The rear end of an underwater outrunner's bell: it joins magnets, steel can, shaft and propeller hub. Datum: its face on the can, lengths rearward, in mm.
- Can: 40 outside, 37.2 bore, ahead of the face; to be bonded.
- Fourteen magnets, 6.4 wide and 2 thick, stand evenly round the can's bore, rear ends at −2.
- The fixed winding, 31.6 across, ends at 1. So does the rear bearing, whose inner ring is 6.9 across; a 0.2 shim lies on it.
- Shaft: 5 r6 seat, with a 7 mm head whose underside is at 11.
- Hub: 24.5 across, front face at 7, with a central recess 10 across and 6 deep, and four M3 threads, 6.8 deep, on an 18 circle.
- It passes 0.87 N m and 48 N either way, at up to 8,400 rpm, in sea water.
- 800 a year.

Everything that spins is centred by this part, so boss, cone, bore and spigot are turned in one chucking from 6061-T6. It is then milled and anodised black.

The floor lies at 1.7 mm, 0.7 mm clear of the winding. Only a 6.8 mm nose comes forward to 1.2 mm, so thrust ahead reaches the shim and the bearing's inner ring alone.

A 6 mm spigot enters the can with 0.04 mm all round for zinc, anodising and epoxy. Fourteen pockets in it, 6.5 mm wide and 4 mm deep, space the magnets and take their torque: 0.87 N m at 17.6 mm is 3.5 N a tooth.

Behind, a boss 4 mm high centres the hub and lengthens the shaft's press seat to 9.3 mm. The hub's screws go in from inside the bell. Their heads sink 3.2 mm, below the floor, and leave 2.1 mm of metal, so an M3 × 8 reaches 5.9 mm into the hub. A cone leads the water from 40 to 24.5 mm.

CAD program (CadQuery, mm):

```python
"""Rotor cap. z = 0 is the face on the can."""

import cadquery as cq

EDGE = 0.3  # broken edges and lead-ins
M3_CLEAR = 3.4
MOTOR_D = 40
BASE_L = 10.4
SEAM = 0.4
CAN_L = 16.2
CAP_BAND, CAP_L = 1.8, 7
CAN_AT = BASE_L + SEAM
CAP_AT = CAN_AT + CAN_L
HUB_AT = CAP_AT + CAP_L
BEARING_BORE = 5
TUBE_END = 28
GLUE = 0.04  # play of a bonded seat
CAN_BORE, SPIGOT_L, SPIGOT_PLAY = 37.2, 6, 0.08  # zinc and anodising take up half of the play, epoxy the rest
MAGNETS = 14
MAGNET_T = 2
MAGNET_W = 6.4
MAGNET_R = (CAN_BORE - GLUE) / 2 - MAGNET_T
POCKET_W, POCKET_DEPTH = MAGNET_W + 0.1, 4
CAP_ROOM_D, CAP_ROOM, CAP_NOSE_D = 34.4, 1.7, 6.8
BOSS_D, BOSS_L = 10, 4  # lengthens the shaft's seat and centres the hub
SHIM_T = 0.2
HUB_PCD, HUB_SCREWS, COUNTERBORE_D, COUNTERBORE_DEPTH = 18, 4, 6, 3.2
NOSE_AT = TUBE_END + SHIM_T
HEAD_AT = HUB_AT + BOSS_L
HUB_D = 24.5
FIT = 0.03


def turned(profile):
    """The half section (radius, z) of a round piece."""
    return cq.Workplane("XZ").polyline(profile).close()


def pockets():
    """The gaps of the comb, one for each magnet."""
    return (
        cq.Workplane("XY", origin=(0, 0, -SPIGOT_L))
        .polarArray(MAGNET_R + MAGNET_T / 2, 0, 360, MAGNETS)
        .rect(2 * MAGNET_T, POCKET_W)
    )


rim, spigot, bore, boss, nose_end, boss_end = MOTOR_D / 2, (CAN_BORE - SPIGOT_PLAY) / 2, BEARING_BORE / 2, (BOSS_D - FIT) / 2, NOSE_AT - CAP_AT, HEAD_AT - CAP_AT
room_ceiling = cq.Workplane(cq.Plane(origin=(0, 0, CAP_ROOM), xDir=(1, 0, 0), normal=(0, 0, -1)))

result = (
    turned([
        (bore, nose_end), (CAP_NOSE_D / 2, nose_end), (CAP_NOSE_D / 2, CAP_ROOM), (CAP_ROOM_D / 2, CAP_ROOM), (CAP_ROOM_D / 2, -SPIGOT_L),
        (spigot - EDGE, -SPIGOT_L), (spigot, EDGE - SPIGOT_L), (spigot, 0), (rim, 0), (rim, CAP_BAND), (HUB_D / 2, CAP_L), (boss, CAP_L),
        (boss, boss_end - EDGE), (boss - EDGE, boss_end), (bore + EDGE, boss_end), (bore, boss_end - EDGE)])
    .revolve(360, (0, 0, 0), (0, 1, 0))
    .cut(pockets().extrude(POCKET_DEPTH))
    .copyWorkplane(room_ceiling)
    .polarArray(HUB_PCD / 2, 45, 360, HUB_SCREWS)
    .cboreHole(M3_CLEAR, COUNTERBORE_D, COUNTERBORE_DEPTH)
)
```
